One housing has to carry two identical joint drives at right angles. The datum is where their axes cross; one drive looks to −y, the other to +z.
- Mounting faces: y = −70 and z = 152. Each drive is 85 mm in diameter and reaches 98 mm in, plus plugs. Its 97 mm flange stays outside.
- Each has sixteen M3 screws on a 91 mm circle, the first 11.25° from a 3 mm pin. The pins point to +z and +y.
- Each stator lies 47 to 68 mm behind its face and must lose its heat through you. There the drive measures 84.8 mm, and heat-conducting paste fills the gap.
- A cover closes the corner away from both drives. It parts on an arc of 172 mm radius about the line y = −100, z = 60. Its M3 posts stand facing +y at x = ±42.4, y = 60.6, z = 24.5 and at x = 0, y = 25.6, z = −49.

Peak torque is 200 N m about either axis, and tilt at the z face can reach the same. IP54, 500 a year.

Two barrels meeting in a hollow corner suit a cored sand casting, and A356 casts well and conducts heat. The barrel along y is 132 mm across and the leg 126, both with 7 mm walls, blended on a 25 mm radius where they meet.

Each seat is bored to 85 mm. The first 36 mm is a collar, which holds the drive square and gives the screws metal. The leg's is full all round; the barrel's is cut back on its +z side by the leg's hollow, to 14 mm at the least, which still covers the 9.5 mm screw holes. Further in, a full ring would only add weight, so ribs continue the bore to the end of the stator: three in the barrel, four in the leg. They are 8.5 mm wide and take the heat to the wall.

The slanted opening lets hands plug in the wires that join the two drives. Inside it, three cast lugs carry the cover's posts, each with an M3 thread and an 8 mm spot-faced seat, so the cover doesn't load a drive. The rims of the machined faces are chamfered 0.5 mm.

The model, in build123d:

```python
"""Shoulder housing."""

import math
from types import SimpleNamespace as Sizes
from build123d import *

LEAD_IN = 0.4
GAP = 0.5
EDGE_BREAK = 0.5  # on the rims of the castings' machined faces
PITCH = {2: 0.4, 2.5: 0.45, 3: 0.5, 4: 0.7, 5: 0.8, 6: 1, 8: 1.25}
CAP_HEAD = {2: (3.8, 1.5), 2.5: (4.5, 2), 3: (5.5, 2.5), 4: (7, 3), 5: (8.5, 4), 6: (10, 5), 8: (13, 6)}  # ISO 4762: head, key
LARGE = Sizes(
    name="Large", body=85, seat=36, flange=97, flange_t=3, seam=10, nose=88, ledge=4, mount=(91, 16), face=-29,  # circles of screws and pins: diameter, count
    roller=(50, 80, 13), roller_pitch=64, ring_shoulders=(57, 72), lip_seal=(70, 78, 5), coupling=(59, 10), screw=5, screw_length=14, web=8, coupling_pin=(5, 10),
    teeth=63.5, cup=32, boss=(20, 40, 5), cup_screws=(30, 8), cup_screw=(6, 20), cup_pins=(34, 2), cup_pin=(4, 16),
    spline=(82, 10), spline_screws=(75, 12), spline_screw=(4, 20), under_heads=2,
    plate=9, ball=(25, 37, 7), ball_split=28.8, wave=(31, 36.6, 0.6), shaft_seal=(28, 35, 4), shaft_bore=16, clip=(22.9, 1.2, 3),
    stator=80, stack=20, coil=5.5, air=59, rim=2.2, rotor_bore=47, tube=(10, 13), tube_flange=32, tube_seal=(13, 19, 3), tail=(12, 18, 4), tail_split=14,
    brake=Sizes(size=66, bore=41, sunk=5, coil=(46, 57.5), lining=(43, 58), springs=6, wire=0.5), hub=34, hub_flats=30, hub_screws=(29, 3), motor_ring=(39, 51), output_ring=(16, 28),
    post_r=36.2, lead_r=35.5, lead_hole=6, lead_notch=7, board_r=40, bundle=4.5, loom=Sizes(d=4.8, reach=8, wide=8, spacer=6, screw=14))
SMALL = Sizes(
    name="Small", body=64, seat=20, flange=76, flange_t=2, seam=8, nose=62, ledge=3, mount=(70, 8), face=-23,
    roller=(30, 55, 10), roller_pitch=42, ring_shoulders=(36, 48), lip_seal=(45, 52, 4), coupling=(37, 10), screw=3, screw_length=10, web=6, coupling_pin=(3, 8),
    teeth=43.2, cup=28, boss=(11.5, 27.5, 3.5), cup_screws=(19, 6), cup_screw=(5, 16), cup_pins=(21.5, 2), cup_pin=(3, 12),  # 10 kN a screw: friction holds 85 N m
    spline=(60, 6.5), spline_screws=(54, 12), spline_screw=(3, 16), under_heads=5,
    plate=8, ball=(17, 26, 5), ball_split=20.2, wave=(21.4, 25.6, 0.4), shaft_seal=(20, 26, 3), shaft_bore=11, clip=(15.2, 1, 2.2),
    stator=60, stack=10, coil=4.5, air=43, rim=1.8, rotor_bore=33, tube=(6, 9), tube_flange=25, tube_seal=(9, 13, 3), tail=(8, 12, 3.5), tail_split=9.5,
    brake=Sizes(size=48, bore=30, sunk=3.5, coil=(33.5, 41), lining=(32, 41), springs=3, wire=0.4), hub=25, hub_flats=22, hub_screws=(20.5, 3), motor_ring=(31, 43), output_ring=(10, 22),
    post_r=27.2, lead_r=26, lead_hole=5, lead_notch=5, board_r=31, bundle=3.6, loom=Sizes(d=3.6, reach=6.5, wide=6, spacer=3, screw=10))
WAVE_ROOM = 1.4
BRAKE = Sizes(ear=2.3, stroke=0.2, armature=2, disc=1.5, plate=1.5, yoke=1.8, spacer=2.5, spring=(2.4, 5), screw_angles=(90, 210, 330), lead_angle=110)
BOARD_POST = 14
READER = (4, 6, 3)
READING_GAP = 0.5
for d in (LARGE, SMALL):  # the stack, from the output inward
    d.roller_z = -d.flange_t - 1.5 - d.roller[2]
    d.nose_z = d.roller_z - d.ledge - d.lip_seal[2]
    d.spline_z = d.cup - d.spline[1]
    d.cam_z = d.spline_z - 2
    d.shaft_z = d.cam_z - 6
    d.key_z = d.cam_z + 5
    d.front_ball_z = d.cup + d.shaft_seal[2] + 1
    d.stack_z = d.cup + d.plate + 1 + d.coil
    d.rear_z = d.stack_z + d.stack + d.coil + 1
    d.back_z = d.rear_z + d.ball[2] + 1
    d.rear_ball_z = d.rear_z - WAVE_ROOM
    d.hub_z = d.back_z + GAP
    d.tail_z = d.hub_z + 5
    d.hub_end = d.hub_z + 6
    d.pole_z = d.back_z + BRAKE.ear
    d.disc_z = d.pole_z + BRAKE.stroke + BRAKE.armature
    d.board_z = d.back_z + BOARD_POST
    d.track_z = d.board_z - READER[2] - READING_GAP  # the face of both encoder rings
    d.stub = d.ball[0] - 1  # both ends of the motor shaft
    d.hub_screw_z = d.tail_z - 2.3
    d.pin_out = d.coupling_pin[1] / 2 - 0.5  # how far the coupling's dowel stands out of the output flange
    d.tail_ball_z = d.hub_z - d.tail[2]
    d.can = d.body - 0.2  # the motor housing's outside
    d.cradle = d.stack_z + d.stack  # the housing's ribs lie against it this far
    d.head_slot = CAP_HEAD[d.spline_screw[0]][0] + 0.5
COVER_ANGLES = (60, 180, 300)
LARGE.sockets = dict(power=(-26.5, 14, 332), can=(-27, -13, 26), bus=(-0.5, 29.3, 347), feed=(-3, 14, 352), motor=(-2.5, -14.2, 260), brake=(-15.5, 20.5, 0), thermistor=(26, -17, 60))
SMALL.sockets = dict(power=(-21, 11, 334), can=(-21, -11.5, 20), bus=(-4, 13.5, 0), motor=(-2.5, -15, 260), brake=(2, 25, 0), thermistor=(19, -15, 65))
LARGE.bus_peg, SMALL.bus_peg = (0.9, 29.2), (-2.3, 13.5)
LARGE.phases, SMALL.phases = "WVU", "UVW"  # on the motor's socket, from pin 1
MOUNT_PIN = (3, 8)
SHOULDER = Sizes(cross=LARGE, along=LARGE, barrel=66, leg=63, mouth=70, foot=152, seat=152, wall=7, back=81, crown=60, edge=11, blend=25, rim=(-100, 60, 172), post=63.6, post_r=49, lug_posts=(15, 50, 15),
                 square_rim=290, lip=(21.4, 90))
CROSS_RIBS, LEG_RIBS, RIB_FILLET, LUG = (120, 180, 240), (45, 135, 225, 315), 2.5, Sizes(wide=11, long=13, seat=(8, 1.5))  # ribs round the motors, lugs under the shoulder cover
UP = (Align.CENTER, Align.CENTER, Align.MIN)
FLIP = Rot(180, 0, 0)


def polar(r, angle, z=0):
    return (r * math.cos(math.radians(angle)), r * math.sin(math.radians(angle)), z)


def outline(points, edge=LEAD_IN):
    """Half section from (r, z) or (r, z, radius); square outside corners get a lead-in chamfer."""
    flat = [Vector(p[0], p[1]) for p in points]
    sense = sum(a.cross(b).Z for a, b in zip(flat, flat[1:] + flat[:1]))
    corners = []
    for given, a, p, b in zip(points, flat[-1:] + flat[:-1], flat, flat[1:] + flat[:1]):
        u, v = p - a, b - p
        size = min(edge, 0.4 * u.length, 0.4 * v.length)
        broken = size and len(given) == 2 and p.X > 0 and abs(u.dot(v)) < 1e-6 and u.cross(v).Z * sense > 0
        corners += [p - u.normalized() * size, p + v.normalized() * size] if broken else [p]
    with BuildSketch(Plane.XZ) as sketch:
        with BuildLine():
            Polyline(corners, close=True)
        make_face()
        for r, z, radius in (p for p in points if len(p) == 3):
            fillet(sketch.vertices().sort_by_distance((r, z, 0))[0], radius)
    return sketch.sketch


def stepped(start, outside, inside=None, edge=LEAD_IN):
    """Half section of a turned piece that begins at z = start; each step is (diameter, z where it ends)."""
    def side(steps):
        begins = [start] + [z for _, z in steps]
        return [(dia / 2, z) for (dia, end), begin in zip(steps, begins) for z in (begin, end)]
    return outline(side(outside) + side(inside or [(0, outside[-1][1])])[::-1], edge)


def turned(sketch, at=Location()):
    with BuildPart() as part:
        revolve(sketch, Axis.Z)
    return at * part.part


def rim_chamfer(r, at, arc=360):
    """What comes off the rim of a round face to break its edge; at's z points out of the face, and its x to the middle of the arc."""
    with BuildPart() as waste:
        revolve(outline([(r - EDGE_BREAK - 1, 1), (r + 1, 1), (r + 1, -EDGE_BREAK - 1)], 0), Axis.Z, arc)
    return at * Rot(0, 0, -arc / 2) * waste.part


def across(z=0):
    """Frame of a cross axis: its z points to -y, its x to -z."""
    return Pos(0, 0, z) * Rot(90, 0, 0) * Rot(0, 0, -90)


def circle_of(circle, z, start=0, down=False):
    """Places on a screw circle (diameter, count); each one's z points out of the metal."""
    return [Rot(0, 0, start + 360 * k / circle[1]) * Pos(circle[0] / 2, 0, z) * (FLIP if down else Pos()) for k in range(circle[1])]


def plain(at, d, depth, bore=None, sink=0, ream=False):
    return Sizes(at=at, d=d, depth=depth, tap=0, bore=bore, sink=sink, ream=ream)


def tapped(at, m, length, through=False, pitch=None, bore=None):
    pitch = pitch or PITCH[m]
    return Sizes(at=at, d=m - pitch, depth=length + (0 if through else 2 * pitch), tap=m, pitch=pitch, length=length, bore=bore, sink=0, ream=False)


def dowel_hole(at, pin, seated):
    """A blind reamed hole, 1 deeper than its pin goes in."""
    return plain(at, pin[0], seated + 1, ream=True)


def drill(*sets):
    """Cuts sets of holes into the piece that is being built."""
    for h in sets:
        wall = [(h.tap / 2, 0.3), (h.tap / 2, -h.length)] if h.tap else [(h.d / 2, 0.3), (h.d / 2, -h.depth)]
        if h.tap and h.depth > h.length:
            wall += [(h.d / 2, -h.length), (h.d / 2, -h.depth)]
        if h.bore:
            wall[:1] = [(h.bore[0] / 2, 0.3), (h.bore[0] / 2, -h.bore[1]), (wall[0][0], -h.bore[1])]
        if h.sink:
            wall[:1] = [(h.sink / 2 + 0.3, 0.3), (h.d / 2, (h.d - h.sink) / 2)]
        tool = turned(outline([(0, 0.3), *wall, (0, wall[-1][1])], 0))
        add([at * tool for at in h.at], mode=Mode.SUBTRACT)


def notches(r, width, angles, z):
    """Round-ended slots that run outward from radius r."""
    with BuildSketch(Plane.XY.offset(z)) as sketch:
        for a in angles:
            with Locations(polar(r + 10, a)):
                SlotCenterToCenter(20, width, rotation=a)
    return sketch.sketch


def cross_drive(h):
    """Frame of the drive in the cross barrel; its x points along the leg."""
    return Plane((0, -h.mouth, 0), (0, 0, 1), (0, 1, 0)).location


def leg_drive(h):
    return Plane((0, 0, h.seat), (0, 1, 0), (0, 0, -1)).location


def barrel(h, wall=0, front=None):
    """The cross barrel with its domed back, or what lies a wall inside it."""
    front = h.mouth + 30 if front is None else front
    with BuildSketch(Plane.XZ) as half:
        with BuildLine():
            Polyline((h.crown - wall, wall - h.back), (0, wall - h.back), (0, front), (h.barrel - wall, front), (h.barrel - wall, -4))
            TangentArc((h.barrel - wall, -4), (h.crown - wall, wall - h.back), tangent=(0, -1))
        make_face()
        fillet(half.vertices().sort_by_distance((h.crown, -h.back, 0))[0], h.edge - wall)
    return turned(half.sketch, across())


def knee_skin(h, stock=0):
    with BuildPart() as knee:
        add(barrel(h))
        Cylinder(h.leg, h.foot + stock, align=UP, rotation=(0, 0, 90))
        fillet(knee.edges().filter_by(GeomType.BSPLINE), h.blend)
        split(bisect_by=Plane.XZ.offset(h.mouth + stock), keep=Keep.BOTTOM)
    return knee.part


def before_rim(h, more=0):
    """All that lies on the housing's side of the cover's seam, which falls 2 degrees each way for draft."""
    y, z, r = h.rim
    return turned(outline([(0, -120), (r + more - 4, -120), (r + more, 0), (r + more - 4, 120), (0, 120)]), Pos(0, y, z) * Rot(0, 90, 0) * Rot(0, 0, -90))


def behind_rim(h, more=0):
    with BuildPart() as space:
        with Locations((0, 60, h.barrel - 100)):
            Box(220, 160, 200)
        add(before_rim(h, more), mode=Mode.SUBTRACT)
    return space.part


def motor_ribs(h, d, angles, outside):
    """Ribs that are bored with the drive's seat and take the stator's heat to the wall."""
    wide = h.wall + 1.5
    root = math.sqrt((outside - h.wall) ** 2 - (wide / 2 + RIB_FILLET - 0.5) ** 2)
    with BuildSketch() as rib:
        with Locations((root, 0)):
            Rectangle(root - d.body / 2 + 1.5, wide, align=(Align.MAX, Align.CENTER))
            Rectangle(2, wide + 2 * RIB_FILLET + 2, align=(Align.MIN, Align.CENTER))
        fillet(rib.vertices().group_by(Axis.X)[1].sort_by_distance((root, 0))[:2], RIB_FILLET)
    with BuildPart() as ribs:
        with BuildSketch(Plane.XY.offset(d.seat - 4)):
            add([Rot(0, 0, a) * rib.sketch for a in angles])
        extrude(amount=d.cradle - d.seat + 4)
    return ribs.part


def lug_seats(h):
    """Where the cover's posts stand on the casting."""
    return [at * Pos(0, 0, -post) for at, post in zip(cover_posts(h), h.lug_posts)]


def lug_holes(h):
    return [tapped([at * Pos(0, 0, LUG.seat[1])], 3, LUG.long, True, bore=LUG.seat) for at in lug_seats(h)]


def cover_lug():
    with BuildPart() as lug:
        extrude(notches(0, LUG.wide, [0], LUG.seat[1]), -LUG.long)
    return lug.part


def knee_room(h):
    """The cored hollow; it narrows to a thick collar at each mouth."""
    inner, collar = h.leg - h.wall, min(h.foot - 10, h.seat - h.along.seat)
    neck, throat = h.cross.body / 2 - 2, h.along.body / 2 - 2
    flare = h.mouth - h.cross.seat - (h.barrel - h.wall - neck) / 3
    with BuildPart() as room:
        add(barrel(h, h.wall, flare - 8))
        add(turned(outline([(0, flare - 8), (h.barrel - h.wall, flare - 8), (h.barrel - h.wall, flare, 3), (neck, h.mouth - h.cross.seat), (0, h.mouth - h.cross.seat)], 0), across()))
        add(turned(outline([(0, 0), (inner - 2, 0), (inner, h.barrel), (inner, collar - (inner - throat)), (throat, collar), (0, collar)]), Rot(0, 0, 90)))
        add(cross_drive(h) * motor_ribs(h, h.cross, CROSS_RIBS, h.barrel), mode=Mode.SUBTRACT)
        add(leg_drive(h) * motor_ribs(h, h.along, LEG_RIBS, h.leg), mode=Mode.SUBTRACT)
        for at in lug_seats(h):
            add(at * cover_lug(), mode=Mode.SUBTRACT)
    return room.part


def knee_holes(h):
    return [tapped([at * p for p in circle_of(d.mount, 0, 180 / d.mount[1], True)], 3, d.seam - 1.5) for d, at in ((h.cross, cross_drive(h)), (h.along, leg_drive(h)))]


def mount_pin_hole(d, at):
    return dowel_hole([at * p for p in circle_of((d.mount[0], 1), 0, 0, True)], MOUNT_PIN, MOUNT_PIN[1] - d.flange_t)


def drive_seat(d):
    """Bore for a drive, from the mouth inward."""
    return [(d.body / 2 + 0.5, 0), (d.body / 2, 0.5), (d.body / 2, d.cradle + 1)]


def knee_rims(h):
    """Radius, frame and arc of the rims at the barrel's mouth and the leg's foot."""
    return [(h.barrel, across() * Pos(0, 0, h.mouth), h.square_rim), (h.leg, Pos(0, 0, h.foot) * Rot(0, 0, -90), 360)]


def cover_posts(h):
    """Tops of the three posts that carry the cover; the posts stand on the lugs."""
    return [cross_drive(h) * Rot(0, 0, a) * Pos(h.post_r, 0, h.cross.back_z + h.post) for a in COVER_ANGLES]


h = SHOULDER

with BuildPart() as housing:
    add(knee_skin(h))
    if h.seat > h.foot:  # a spigot, where the seat stands beyond the foot; here they are level
        add(turned(stepped(h.foot - 1, [(h.along.flange, h.seat)])))
    add(behind_rim(h), mode=Mode.SUBTRACT)
    add(knee_room(h), mode=Mode.SUBTRACT)
    for d, at in ((h.cross, cross_drive(h)), (h.along, leg_drive(h))):
        add(turned(outline([(0, 0), *drive_seat(d), (0, drive_seat(d)[-1][1])], 0), at * Rot(0, 0, 180)), mode=Mode.SUBTRACT)
        drill(mount_pin_hole(d, at))
    drill(*knee_holes(h), *lug_holes(h))
    add([rim_chamfer(*rim) for rim in knee_rims(h)], mode=Mode.SUBTRACT)

result = housing.part
```
